This is the right-hand landing skid of a spreading drone weighing 123 kg when full. Coordinates are in mm: x to the left, y rearward, z up from the ground.

It hangs in two sockets with 35.3 mm bores:
- Front: the skid's end is at (−207, −223, 559). The axis runs down along (−0.10, −0.24, −0.97), gripped for 110 mm.
- Rear: the end is at (−207, 359, 650). The axis runs down along (−0.10, 0.52, −0.85), gripped for 70 mm.

An M6 screw crosses each socket 18 mm from the skid's end.

A round guard of 246 mm radius stands about (0, −8), roughly 100 mm up. Granules fly out below it, so keep the space under z = 90 free between y = 20 and y = 280. The ground contacts should be at least 650 mm apart. One foot may have to take 1.2 kN in a hard landing. The drone lands on wet, fertilised soil. Make 300 a year.

One continuous tube makes both legs and the runner, with no joint near the soil. It is 35 × 1.5 mm in 6063-T6, bent soft, then aged and painted.

All bends have the same 70 mm centre-line radius, twice the diameter, so one set of bending tools does them all. The ground contacts come out about 738 mm apart.

The worst place is the rear socket's mouth. The foot touches about 140 mm away from it in plan, so 1.2 kN gives about 169 N·m. With a section modulus of 1,268 mm³ that is 133 MPa, below the alloy's yield.

Between the feet the runner rises to a centre line of 111 mm. Its underside is then at 93.5 mm and the granules pass beneath. At 276 mm from the middle it clears the guard by 12.5 mm.

A 6.5 mm cross hole near each end takes the socket's screw. Both holes lie inside the sockets, away from the highest bending.

The part in CadQuery (millimetres):

```python
"""Skid right."""

import math
import cadquery as cq

PITCH = 7
FRAME = cq.Location((0, 49, 560), (1, 0, 0), -PITCH)
HINGE_V = 335
REAR_RISE = 190
BEAM_W = 25
BEAM_H = 75
BEAM_OUT = 232
BEAM_U = BEAM_OUT - BEAM_W / 2
BEAM_SLOPE = math.degrees(math.atan2(REAR_RISE, 2 * HINGE_V))
SKID_D, SKID_WALL, SKID_R = 35, 1.5, 70
LEG_U, LEG_RAKE, LEG_SPLAY, LEG_AT = 206, 22.5, 6, {-1: -290, 1: 289}
LEG_L = {-1: 423, 1: 393}
SKID_FEET = [(294, -286, -12.3), (276, -8, 111), (276, 322, 111), (311, 417, 25), (297, 578, 10.6)]  # corners of the centre line
LEG_TOP, LEG_SCREW = -14, -32
SCREW_D = 6.5
SIDES = (-1, 1)


def point(place, *p): return cq.Vector(*(place * cq.Location(p)).toTuple()[0])


def way(place, *p): return point(place, *p) - point(place, 0, 0, 0)


def beam_place(side): return FRAME * cq.Location((side * BEAM_U, 0, REAR_RISE / 2), (1, 0, 0), BEAM_SLOPE)


def leg_lean(end):
    return cq.Location((0, 0, 0), (1, 0, 0), end * LEG_RAKE) * cq.Location((0, 0, 0), (0, 1, 0), -LEG_SPLAY)


def socket_place(side, end):
    at = (side * (LEG_U - BEAM_U), LEG_AT[end], -BEAM_H / 2)
    return beam_place(side) * cq.Location(at, (0, 0, 1), 90 - 90 * side) * leg_lean(side * end)


def skid_corners(side):
    front, rear = ([point(socket_place(side, end), 0, 0, z) for z in (LEG_TOP, -LEG_L[end])] for end in SIDES)
    return [*front, *(cq.Vector(side * x, y, z) for x, y, z in SKID_FEET), *rear[::-1]]


def bent(corners, r):
    """Each bend of a line of corners: its start, middle and end."""
    for before, at, after in zip(corners, corners[1:], corners[2:]):
        a, b = (at - before).normalized(), (after - at).normalized()
        half = a.getAngle(b) / 2
        reach = r * math.tan(half)
        yield at - a * reach, at + (b - a).normalized() * (r / math.cos(half) - r), at + b * reach


side = -1

corners = skid_corners(side)
edges = []
last = corners[0]
for start, middle, end in bent(corners, SKID_R):
    edges += [cq.Edge.makeLine(last, start), cq.Edge.makeThreePointArc(start, middle, end)]
    last = end
edges.append(cq.Edge.makeLine(last, corners[-1]))
path = cq.Wire.assembleEdges(edges)

tube = (
    cq.Workplane(cq.Plane(origin=corners[0], normal=corners[1] - corners[0]))
    .circle(SKID_D / 2)
    .circle(SKID_D / 2 - SKID_WALL)
    .sweep(path, transition="transformed")
)

for end in SIDES:
    socket = socket_place(side, end)
    screw = cq.Plane(origin=point(socket, 0, 0, LEG_SCREW), normal=way(socket, 1, 0, 0))
    tube = tube.cut(cq.Workplane(screw).circle(SCREW_D / 2).extrude(SKID_D, both=True))

result = tube
```
